This rocking arm joins a drive wheel and a castor on each side of an indoor robot, 40 a year. From its pivot, 52 mm above the floor, the wheel's axle lies 115 mm forward and 30.5 up, and an M10 × 20 castor stem stands 98 mm back with its seat 35 up; a 26 mm coil spring round a 20 mm buffer presses down 171 mm forward, its lower end 0.5 mm below pivot height, and a second buffer waits above the tail, 74 mm back and 60 up. The pivot is a 16 mm shaft in two flanged bushes, 18 mm outside and 12 long. The axle is 20 mm with 17 mm flats, 34 mm long, held under a cap by four M6 screws at ±17.5 and ±7.5 mm; it brings 12 N m and a 180 N tyre load 39 mm outboard of the arm, while the castor, trailing 26 mm, brings 220 N.

Five interfaces at different heights lie in one plane, so the arm is a profile milled from 6061 plate, 30 mm thick. The outline and the pivot bore are cut from one side. The axle slot, spring seat and threads are cut from above.

The thickness comes from the axle and the pivot. On 30 mm of flats, 12 N m presses with about 22 MPa at the edges. The tyre and an outswung castor tilt the arm with 180 × 54 + 220 × 26 = 15.4 N m. With half the upright load, a bush takes about 970 N, or 5 MPa.

The axle drops into an open slot 20.2 mm wide. The slot's top ends 0.3 mm under the upper flat, so the cap clamps the axle and not the arm.

The tail is 20 mm thick for the whole castor thread. At its root 220 N acts on a 91 mm lever, which gives about 10 MPa. The nose is 12 mm thick, with a 27 mm seat, 3.5 mm deep, that keeps the spring in place.

The model, in OpenSCAD:

```openscad
// Carrier. x = 0 is at the wheel's axle, y = 0 in the arm's middle and z = 0 on the floor; +x is forward, and the pivot lies at x = -115, z = 52.

$fn = 96;
eps = 0.01;

SIDES = [1, -1];  // left and right, or front and rear
CASTOR_X = 213;
CASTOR_H = 87;
CASTOR_STEM = [10, 20];
TAP_DEEP = 17;
WHEEL_D = 165;
AXLE_Z = WHEEL_D / 2;
AXLE_D = 20;
AXLE_AF = 17;
PIVOT_X = -115;
PIVOT_Z = 52;
SLIDE_BUSH = [18, 12, 24, 1];
CARRIER_T = 30;
CARRIER_BOSS = 17;
CARRIER_R = 10;
NOSE_X = 73;
NOSE_Z = 55;
NOSE_T = 12;
TAIL_X = -CASTOR_X - 14;
TAIL_T = 20;
NECK_X = [-112, -134, -148];
CLAMP_X = 25;
CLAMP_Z = AXLE_Z + AXLE_AF / 2;
CLAMP_GAP = 0.3;
CAP_SCREW = [17.5, 7.5];
NOSE_STOP_X = 56;
SPRING_D = 26;
SPRING_SEAT = SPRING_D + 1;
SPRING_Z = NOSE_Z - 3.5;

function xy(c) = [c[0], c[1]];
function unit(v) = v / norm(v);

// The arc of radius r that rounds corner p between its neighbours.
function rounded(before, p, after, r) =
    let (
        a = unit(before - p),
        b = unit(after - p),
        half = acos(a * b) / 2,
        centre = p + unit(a + b) * r / sin(half),
        start = p + a * r / tan(half) - centre,
        from = atan2(start[1], start[0]),
        turn = (a[1] * b[0] - a[0] * b[1] > 0 ? 1 : -1) * (180 - 2 * half),
        steps = ceil($fn * abs(turn) / 360)
    )
    [for (i = [0 : steps]) centre + r * [cos(from + turn * i / steps), sin(from + turn * i / steps)]];

// A polygon; a third number rounds that corner.
module outline(corners) {
    n = len(corners);
    polygon([
        for (i = [0 : n - 1])
            let (c = corners[i])
            each len(c) == 3
                ? rounded(xy(corners[(i + n - 1) % n]), xy(c), xy(corners[(i + 1) % n]), c[2])
                : [c]
    ]);
}

module carrier_outline() {
    slot = AXLE_D / 2 + 0.1;
    seat = AXLE_Z - AXLE_AF / 2;
    top = CLAMP_Z - CLAMP_GAP;
    back = PIVOT_Z + CARRIER_BOSS;
    tail = CASTOR_H + TAIL_T;
    outline([
        [slot, seat],
        [slot, top],
        [CLAMP_X, top],
        [CLAMP_X, NOSE_Z, CARRIER_R],
        [NOSE_X, NOSE_Z, 1],
        [NOSE_X, NOSE_Z - NOSE_T, 4],
        [PIVOT_X - CARRIER_BOSS, PIVOT_Z - CARRIER_BOSS, 2 * CARRIER_R],
        [NECK_X[2], CASTOR_H, 2 * CARRIER_R],
        [TAIL_X, CASTOR_H, 1],
        [TAIL_X, tail, 4],
        [NECK_X[1], tail, CARRIER_R],
        [NECK_X[0], back, 2 * CARRIER_R],
        [-CLAMP_X, back, CARRIER_R],
        [-CLAMP_X, top],
        [-slot, top],
        [-slot, seat]
    ]);
}

// A hole down from z = 0.
module hole(r, depth) {
    translate([0, 0, -depth])
        cylinder(r = r, h = depth + eps);
}

module pivot_bore() {
    r = SLIDE_BUSH[0] / 2;
    sink = 0.3;
    translate([PIVOT_X, 0, PIVOT_Z]) {
        rotate([90, 0, 0])
            cylinder(r = r, h = CARRIER_T + 2 * eps, center = true);
        for (s = SIDES)
            translate([0, s * CARRIER_T / 2, 0])
                rotate([-s * 90, 0, 0])
                    translate([0, 0, -sink - eps])
                        cylinder(r1 = r - eps, r2 = r + sink + eps, h = sink + 2 * eps);
    }
}

module carrier() {
    difference() {
        rotate([90, 0, 0])
            linear_extrude(CARRIER_T, center = true)
                carrier_outline();
        pivot_bore();
        translate([-CASTOR_X, 0, CASTOR_H + TAIL_T])
            hole(CASTOR_STEM[0] / 2, TAIL_T + eps);  // M10
        for (a = SIDES, b = SIDES)
            translate([a * CAP_SCREW[0], b * CAP_SCREW[1], CLAMP_Z - CLAMP_GAP])
                hole(3, TAP_DEEP);  // M6
        translate([NOSE_STOP_X, 0, NOSE_Z])
            hole(SPRING_SEAT / 2, NOSE_Z - SPRING_Z);
    }
}

carrier();
```
